Cover the top of a grab's power box, 920 × 880 mm over its side covers, whose corners have an 8 mm radius. From the box's centre, x right and y back:

- M8 threads in four corner posts at (±439, ±415).
- A lifting plate, 96 × 40 mm, comes up through the centre.
- Fitters must reach, without taking the roof off, a hose manifold (x −200 to 135, y 67 to 128, with hose hexagons 8 mm long in front and behind), a filter 86 mm across at (245, 325) and a filler 70 mm across at (0, 345).
- Power inlet M40 at (−412, 90), stop button M22 at (115, −388), cable gland M20 at (408, −376).
- Cable clamp, two M6 screws at (50, −290 ± 17).
- M12 eye bolts pass through at (345, −305) and (418, −305) into a plate below.

Wet hall, 40 a year.

The roof carries only light fittings: the lifting plate and the eye bolts pass through it. A flat 3 mm sheet of S235 is enough, laser-cut with every opening in one run and then painted.

The centre slot is 100 × 44 mm, 2 mm clear of the lifting plate all round. That gap is open to drips, which the parts below have to stand.

One opening of 520 × 336 mm, centred at (50, 226), takes in manifold, filter and filler together, so one lid serves all three. It leaves a 36 mm strip to the centre slot. Round it sit four 10.6 mm holes for the pilots of M8 weld nuts, because nobody can hold a loose nut under a closed roof. The nuts go on before painting.

The corner holes are 9 mm for M8, and the eye bolts get 13 mm so that their pull goes to the plate below.

The model, in FreeCAD:

```python
"""Roof."""

import FreeCAD as App
import Part
from FreeCAD import Vector

BOX_W = 920
BOX_D = 880
COVER_T = 3
COVER_BEND = 5
ROOF_T = 3
POST = 30
POST_Y = 415
FRAME_T = 40
FRAME_EYE = 48
INLET_AT, STOP_AT, CLEAT_AT, CONTROL_AT = (-412, 90), (115, -388), (50, -290), (408, -376)
CLEAT_SCREWS, EYE_BOLTS_AT = 34, [(345, -305), (418, -305)]
SERVICE_AT = (50, 226)
SERVICE_HOLE = (520, 336)
SERVICE_SCREWS = (550, 320)
SIDES = (-1, 1)
POST_X = BOX_W / 2 - 2 * COVER_T - POST / 2
POSTS_AT = [(sx * POST_X, sy * POST_Y) for sx in SIDES for sy in SIDES]
CLEAT_SCREWS_AT = [(CLEAT_AT[0], CLEAT_AT[1] + side * CLEAT_SCREWS / 2) for side in SIDES]
SERVICE_SCREWS_AT = [
    (SERVICE_AT[0] + sx * SERVICE_SCREWS[0] / 2, SERVICE_AT[1] + sy * SERVICE_SCREWS[1] / 2)
    for sx in SIDES for sy in SIDES
]


def rounded_plate(w, d, r, at=(0, 0)):
    """Plate of the roof's thickness, centred at a point, with rounded corners."""
    plate = Part.makeBox(w, d, ROOF_T, Vector(at[0] - w / 2, at[1] - d / 2, 0))
    return plate.makeFillet(r, [e for e in plate.Edges if e.BoundBox.ZLength > ROOF_T / 2])


roof = rounded_plate(BOX_W, BOX_D, COVER_BEND + COVER_T)
cuts = [
    rounded_plate(2 * FRAME_EYE + 4, FRAME_T + 4, 2),
    rounded_plate(*SERVICE_HOLE, 15, SERVICE_AT),
]
for places, d in (
    (SERVICE_SCREWS_AT, 10.6),  # takes the weld nut's pilot
    (POSTS_AT, 9),
    (CLEAT_SCREWS_AT, 6.6),
    (EYE_BOLTS_AT, 13),
    ([INLET_AT], 40.5),
    ([STOP_AT], 22.5),
    ([CONTROL_AT], 20.5),
):
    for x, y in places:
        cuts.append(Part.makeCylinder(d / 2, ROOF_T, Vector(x, y, 0)))

result = roof.cut(cuts)
Part.show(result)
```
